- Carries and turns one wheel of a floor machine, overhung from its gearbox.
- Datum: the outer end of the gearbox's hollow shaft, with distances outward. The hollow shaft is 18 H7, 78 mm long, keyed 6 mm wide, with a 1.5 mm chamfer at its mouth.
- A drive flange, 22 mm bore with a 6 mm keyway, sits from 18.5 to 42.5 mm.
- Two 20 × 42 × 12 bearings with a spacer sit from 42.5 to 91.5 mm. The wheel can turn freely on them.
- The wheel's middle plane is at 67.5 mm.
- Load: 890 N on the wheel when the machine is tipped back, and 45 N m of peak torque. Kerbs add knocks.
- Both stacks must be clamped endwise.
- Wet grinding dust; two per machine, 120 a year.

Bending is worst where the shaft leaves the gearbox: 890 N × 67.5 mm = 60 N m. The 18 mm bore fixes the diameter there, so stress is 105 MPa in bending and 39 in torsion, or 125 MPa combined. It reverses with every turn, and kerbs come on top, so I take 42CrMo4 and put a 1.5 mm radius at the shoulder, which the bore's chamfer clears.

The shaft is turned in steps: 18, a 28 mm collar, 22, then 20 mm. The collar separates gearbox and flange, and each part slides on from its own end. The bearing seat is ground to j5.

Every stack stands slightly proud of the steel. The shaft stops 1.5 mm short inside the gearbox and 0.5 mm short at the wheel, so that end washers clamp the parts and not the shaft. An M8 thread in each end pulls them tight. Keyways are milled 40 mm long for the gearbox and 18 for the flange.

CAD program (FreeCAD, mm):

```python
"""Wheel shaft. z = 0 is its inner end, inside the gearbox, and z runs outward; the brief's datum is at z = 76.5.
Names that end in _Y are distances from the machine's middle plane."""

import math

import FreeCAD as App
import Part
from FreeCAD import Vector

LEAD = 0.5  # lead-in chamfer
SLIP = 0.03
CHASSIS_Y = 135
WORM_HALF = 36.5
WORM_HOLLOW_HALF = 39
WORM_BORE = 18
WORM_Y = CHASSIS_Y - WORM_HALF
KEY6_L = 40
KEY6_SHORT_L = 18
KEY6_DEPTH = 3.5
END_THREAD = 18
HUB_Y = 180
HUB_L = 49
HUB_BEARING = (20, 42, 12)  # 6004
FLANGE_L = 24
FLANGE_BORE = 22
SHAFT_Y = WORM_Y - WORM_HOLLOW_HALF + 1.5
SHAFT_COLLAR, SHAFT_SEAT, SHAFT_NECK, SHAFT_L = (y - SHAFT_Y for y in (WORM_Y + WORM_HOLLOW_HALF, HUB_Y - FLANGE_L, HUB_Y - 0.5, HUB_Y + HUB_L - 0.5))
SHAFT_KEY_Z, FLANGE_KEY_Z, SHAFT_ROOT_R = 48, SHAFT_SEAT + 11.5, 1.5


def rod(d, z0, z1):
    return Part.makeCylinder(d / 2, abs(z1 - z0), Vector(0, 0, min(z0, z1)))


def blind_thread(d, drill, z0, z1):
    """Tapped from z0 to z1; the tap drill goes 4 further."""
    return rod(d, z0, z1).fuse(rod(drill, z1, z1 + (4 if z1 > z0 else -4)))


def key_seat(d, width, depth, length, z):
    """A DIN 6885 keyway in a shaft, on its +x side."""
    x, r = d / 2 - depth, width / 2
    z0, z1 = z - length / 2 + r, z + length / 2 - r
    a, b = Vector(x, -r, z0), Vector(x, -r, z1)
    c, e = Vector(x, r, z1), Vector(x, r, z0)
    slot = Part.Wire([
        Part.LineSegment(a, b).toShape(),
        Part.Arc(b, Vector(x, 0, z1 + r), c).toShape(),
        Part.LineSegment(c, e).toShape(),
        Part.Arc(e, Vector(x, 0, z0 - r), a).toShape(),
    ])
    return Part.Face(slot).extrude(Vector(depth + 1, 0, 0))


inner, seat, journal = (WORM_BORE - SLIP) / 2, (FLANGE_BORE - SLIP) / 2, HUB_BEARING[0] / 2  # radii
collar = 28 / 2

# Half section in the xz plane, with the root fillet and the chamfers
root_start = Vector(inner, 0, SHAFT_COLLAR - SHAFT_ROOT_R)
root_end = Vector(inner + SHAFT_ROOT_R, 0, SHAFT_COLLAR)
root_offset = SHAFT_ROOT_R * (1 - math.sqrt(0.5))
root_mid = Vector(inner + root_offset, 0, SHAFT_COLLAR - root_offset)

lower = Part.makePolygon([
    Vector(0, 0, 0),
    Vector(inner - LEAD, 0, 0),
    Vector(inner, 0, LEAD),
    root_start,
])
root = Part.Arc(root_start, root_mid, root_end).toShape()
upper = Part.makePolygon([
    root_end,
    Vector(collar - LEAD, 0, SHAFT_COLLAR),
    Vector(collar, 0, SHAFT_COLLAR + LEAD),
    Vector(collar, 0, SHAFT_SEAT - LEAD),
    Vector(collar - LEAD, 0, SHAFT_SEAT),
    Vector(seat, 0, SHAFT_SEAT),
    Vector(seat, 0, SHAFT_NECK - LEAD),
    Vector(seat - LEAD, 0, SHAFT_NECK),
    Vector(journal, 0, SHAFT_NECK),  # j5 for the 6004 bearings
    Vector(journal, 0, SHAFT_L - LEAD),
    Vector(journal - LEAD, 0, SHAFT_L),
    Vector(0, 0, SHAFT_L),
    Vector(0, 0, 0),
])
profile = Part.Face(Part.Wire(lower.Edges + [root] + upper.Edges))
shaft = profile.revolve(Vector(0, 0, 0), Vector(0, 0, 1), 360)

shaft = shaft.cut(blind_thread(8, 6.8, 0, END_THREAD))
shaft = shaft.cut(blind_thread(8, 6.8, SHAFT_L, SHAFT_L - END_THREAD))
shaft = shaft.cut(key_seat(WORM_BORE, 6, KEY6_DEPTH, KEY6_L, SHAFT_KEY_Z))
shaft = shaft.cut(key_seat(FLANGE_BORE, 6, KEY6_DEPTH, KEY6_SHORT_L, FLANGE_KEY_Z))

result = shaft.removeSplitter()
Part.show(result)
```
